A servo gearbox turns the drive wheel of a driverless truck through a ring gear. Design the pinion on its shaft; we build 300 a year.

Ring gear: module 3, 72 teeth, 20°, its axis 135 from the shaft's. Heights are measured down from the shaft's shoulder, which is 30 across. The ring's teeth lie 24 to 42 down.

Shaft: 22 across, ending 36 down, with a 6 x 6 key and an M8 centre thread. Peak torque is 79 N m, in both directions, with frequent reversals.

Obstacles, as radii about the ring's axis: a bearing of 105 from the shoulder to 22 down, and the steered gearbox, which sweeps 117 from 46 down. The servo goes in from above through a 70 hole, with the pinion already fitted.

The pinion must not creep along the shaft, and the truck's aim depends on little play.

The centre distance leaves a pitch diameter of 54, so 18 teeth and a 4:1 step. At 60 over the tips it passes the 70 hole. The bearing reaches under that hole, however, and a tooth that faces it would touch: 135 - 30 - 105 = 0. The servo must therefore go in with a gap between two teeth toward the ring's axis, which leaves 0.4, and with a tooth of the ring turned to meet that gap. The peak force is 79 / 0.027 = 2.9 kN, which bends an 18 mm wide tooth to roughly 175 MPa. I choose 42CrMo4, turned, hobbed and broached.

The teeth run from 23 to 43 down. They overlap the ring by 1 at each end and stay between the bearing and the gearbox. Above them a 40 hub clears the bearing by 10 and reaches up to the shoulder.

The shaft ends above the pinion's lower face. A counterbore there, 29 across and 6 deep, takes a thick washer and stops 1 short of the shaft's end. The M8 screw therefore pulls the pinion against the shoulder and never bottoms on the shaft. The key takes the torque. The teeth are thinned by 0.15 for backlash.

CAD program (CadQuery, mm):

```python
"""Steering pinion. z runs up from its lower face, which lies 43 below the shaft's shoulder."""

import math
import cadquery as cq


def sin(a):
    return math.sin(math.radians(a))


def cos(a):
    return math.cos(math.radians(a))


DECK_Z = 304
DECK_T = 20
DECK_TOP = DECK_Z + DECK_T
SLEW_H = 25
REGISTER = 3
MODULE = 3
PINION_TEETH = 18
RING_T = 18
BACKLASH = 0.15
SLEW_TOP = DECK_Z + REGISTER
SLEW_Z = SLEW_TOP - SLEW_H
RING_Z = SLEW_Z - RING_T - 2
SERVO_PILOT = (70, 16)
SERVO_SHAFT = (22, 36)
SERVO_SHOULDER = (30, 4)
PINION_Z, PINION_H = RING_Z - 1, RING_T + 2
SERVO_HUB = (40, DECK_TOP - SERVO_PILOT[1] - SERVO_SHOULDER[1] - PINION_Z)  # diameter, length; the end screw draws it against the shaft's shoulder
END_SEAT = (29, 6)


def gear(teeth):
    """Involute teeth of 20 degrees, the first one on +x."""
    pitch = MODULE * teeth / 2
    base, root, tip = pitch * cos(20), pitch - 1.25 * MODULE, pitch + MODULE
    involute = lambda r: math.degrees(math.tan(a := math.acos(min(base / r, 1))) - a)
    half = lambda r: 90 / teeth - math.degrees(BACKLASH / 2 / pitch) + involute(pitch) - involute(r)
    at = lambda r, a: (r * cos(a), r * sin(a))
    low = root + 1.4
    foot = half(low) + math.degrees(1.05 / root)
    bend = half(low) + math.degrees(0.35 / root)
    outline = cq.Workplane("XY").moveTo(*at(root, -foot))
    for k in range(teeth):
        a = k * 360 / teeth
        outline = (
            outline
            .threePointArc(at(root + 0.45, a - bend), at(low, a - half(low)))
            .threePointArc(at(pitch, a - half(pitch)), at(tip, a - half(tip)))
            .threePointArc(at(tip, a), at(tip, a + half(tip)))
            .threePointArc(at(pitch, a + half(pitch)), at(low, a + half(low)))
            .threePointArc(at(root + 0.45, a + bend), at(root, a + foot))
            .threePointArc(at(root, a + 180 / teeth), at(root, a + 360 / teeth - foot))
        )
    return outline.close()


KEY_W, KEYWAY = 6, SERVO_SHAFT[0] / 2 + 2.8  # DIN 6885


def pinion(shaft, d, length):
    hub = cq.Workplane("XY").circle(d / 2).extrude(length)
    bore = cq.Workplane("XY").circle(shaft / 2).extrude(length)
    return gear(PINION_TEETH).extrude(PINION_H).union(hub).cut(bore)


end_seat = cq.Workplane("XY").circle(END_SEAT[0] / 2).extrude(END_SEAT[1])
keyway = cq.Workplane("XY").box(KEYWAY, KEY_W, SERVO_HUB[1], centered=(False, True, False))

result = pinion(SERVO_SHAFT[0], *SERVO_HUB).cut(end_seat).cut(keyway)
```
